The jet head of a pool cleaner turns on a central pivot, and its neck passes down through a collar in the cover. This part fills the gap between them, carries the idle head (about 2 N) and takes sideways knocks. Heights are from the collar's top. The collar is 86.4 mm across outside, 15 mm deep, and its bore narrows from 81.2 to 80.9 mm. The neck is 76 mm at the top and 75.6 mm near its foot, the head's flat underside is 2 mm up, and a ring on the neck turns 16 mm down. Under way the pump lifts the head by 0.3 mm, off this part. Only 43 N mm turn the head, while the jet pushes it sideways with 2.4 N. Sandy pool water; 100,000 pieces a year.

The danger is friction. If the neck leaned on this ring, the jet's 2.4 N at a friction of 0.3 and a radius of 38 mm would eat 27 of the 43 N mm. So the ring keeps clear of the neck, by 0.7 mm at the top and about 1 mm at the foot, and leaves the side load to the pivot. It touches only when knocked.

A 2 mm flange lies on the collar and carries the resting head. Below it a thin sleeve hangs 14.5 mm into the bore with 0.4 mm a side, so it drops in without force and needs no fastening: the head above shuts it in.

Acetal slides well when wet and takes up little water, so the gap stays. It is moulded in one piece, with the sleeve tapered from 1.5 to 1.2 mm for draft, a lead-in at its foot and its inner top edge chamfered.

The model, in build123d:

```python
"""Slip ring. The idle head rests on its flange; round the neck it only closes the gap and takes knocks.
Heights are from the pool floor: the collar's top is at 131."""

from build123d import *

COLLAR_R, COLLAR_Z = 40.4, (116, 131)
HEAD_Z = 133
NECK_R = 38
NECK_GAP = 0.7

with BuildPart() as ring:
    with BuildSketch(Plane.XZ):
        Polygon((NECK_R + NECK_GAP, HEAD_Z - 0.6), (NECK_R + NECK_GAP + 0.15, COLLAR_Z[0] + 0.5), (COLLAR_R - 0.6, COLLAR_Z[0] + 0.5), (COLLAR_R - 0.35, COLLAR_Z[0] + 1.3), (COLLAR_R - 0.18, COLLAR_Z[1]),
                (COLLAR_R + 3, COLLAR_Z[1]), (COLLAR_R + 3, HEAD_Z), (NECK_R + NECK_GAP + 0.6, HEAD_Z), align=None)
    revolve(axis=Axis.Z)

result = ring.part
```
